Middle stage of a three-stage reduction in a toy's wheel drive; 40,000 a year.

- It turns on a fixed steel pin, 1.5 mm. Datum: the pin's axis; z = 0 at the thrust boss of the cover plate, which is 3.4 mm across. The case's floor is at z = 4.85.
- Driven by an acetal pinion: 12 teeth, module 0.4, 20 degrees, shifted out by 0.3, centres 9.6 mm, z = -0.35 to 2.05. Ratio 3:1.
- Drives an acetal wheel: 40 teeth, shifted in by 0.3, centres 10.4 mm, z = 2.55 to 4.35. Ratio 40:12.
- End play 0.3 mm in all.
- Speed 217 rpm, both ways; tooth force on the driven wheel 2.5 N at most.
- Closed case, greased once for life. Noise matters: it runs on a classroom table.

Both mates are acetal, so this gear is nylon, PA6: acetal on acetal would squeak and wear. Wheel and pinion are one moulding, which keeps them in line and carries the torque with no joint.

The wheel has 36 teeth and is 1.8 mm wide, narrower than the pinion that drives it. The gear's own pinion has 12 teeth and is 2.4 mm long, so in the middle of its end play it spans the driven wheel's whole width. Twelve teeth at 20 degrees would be undercut; a shift of 0.3 avoids that, and the wheel is shifted in by as much, so centres stay standard. Between bore and tooth root 1.2 mm of nylon remains.

The flanks as drawn are not good enough for quiet running: each is a single arc, which on the gear's own pinion stands up to 0.017 mm proud of the involute between pitch circle and tip. The mould must be cut to the true involute, with the same module, shifts and tooth thickness.

The bore is 1.6 mm, free on the pin. A short hub runs on past the pinion to 0.15 mm from the case's floor and takes the thrust there. The pin gate lies in a pocket 0.5 mm deep in the wheel's face, clear of the thrust boss.

The part in build123d (millimetres):

```python
"""Second gear, in the middle of its end play. The brief's z = 0 is at z = 3.85 here."""

import math
from build123d import *

PLAY = 0.1  # of the bore on its pin, on the diameter
LEAD_IN = 0.3
MODULE, PRESSURE, SHIFT, BACKLASH = 0.4, 20, 0.3, 0.04
PINION_TEETH = 12
GEAR_TEETH = 36
CASE_FLOOR = 8.7
GEAR_W, GEAR_PLANES, GEAR_HUB = 1.8, (1.7, 4, 6.4), 3.4
GEAR_GATE, GATE_POCKET = (4.4, 0), (3, 0.5)  # across and deep: it sinks the gate's vestige below the wheel's face
PINION_W, END_PLAY = 2.4, 0.3
PIN_D = 1.5
GEAR_BORE = PIN_D + PLAY
UP = (Align.CENTER, Align.CENTER, Align.MIN)
CENTRE = [(0, 0)]


def rounds(spots, d, z0, z1, d1=None, mode=Mode.ADD):
    """Cylinders or cones along z: d across at z0, d1 at z1."""
    (low, low_d), (high, high_d) = sorted(((z0, d), (z1, d if d1 is None else d1)))
    with Locations(*[(x, y, low) for x, y in spots]):
        if low_d == high_d:
            Cylinder(d / 2, high - low, align=UP, mode=mode)
        else:
            Cone(low_d / 2, high_d / 2, high - low, align=UP, mode=mode)


def teeth(count, z):
    """A gear's outline with a tooth on +x; each flank is one arc that meets its involute at pitch circle and tip; its root point lies inside the base circle, where there is no involute. Pinions are shifted out, and wheels in by as much."""
    shift, pressure = SHIFT if count == PINION_TEETH else -SHIFT, math.radians(PRESSURE)
    pitch = MODULE * count / 2
    base, root, tip = pitch * math.cos(pressure), pitch + MODULE * (shift - 1.25), pitch + MODULE * (shift + 1)
    thick = MODULE * (math.pi / 2 + 2 * shift * math.tan(pressure)) - BACKLASH

    def flank(tooth, radius, side):
        roll = math.acos(min(base / radius, 1))
        half = thick / (2 * pitch) + math.tan(pressure) - pressure - math.tan(roll) + roll
        angle = tooth * 2 * math.pi / count + side * half
        return radius * math.cos(angle), radius * math.sin(angle)

    with BuildSketch(Plane.XY.offset(z)) as gear:
        with BuildLine():
            for k in range(count):
                ThreePointArc(*[flank(k, r, -1) for r in (root, pitch, tip)])
                Line(flank(k, tip, -1), flank(k, tip, 1))
                ThreePointArc(*[flank(k, r, 1) for r in (tip, pitch, root)])
                Line(flank(k, root, 1), flank(k + 1, root, -1))
        make_face()
    return gear.sketch


def gate_pocket(face, way):
    across, deep = GATE_POCKET
    rounds([GEAR_GATE], across, face, face + way * deep, across - deep, Mode.SUBTRACT)


plane = 1

low, high = GEAR_PLANES[plane], CASE_FLOOR - END_PLAY / 2
with BuildPart() as gear:
    rounds(CENTRE, GEAR_HUB, low, high)
    extrude(teeth(GEAR_TEETH, low), GEAR_W)
    extrude(teeth(PINION_TEETH, low + GEAR_W), PINION_W)
    rounds(CENTRE, GEAR_BORE, low, high, mode=Mode.SUBTRACT)
    rounds(CENTRE, GEAR_BORE + LEAD_IN, high, high - LEAD_IN, GEAR_BORE, Mode.SUBTRACT)
    gate_pocket(low, 1)

result = gear.part
```
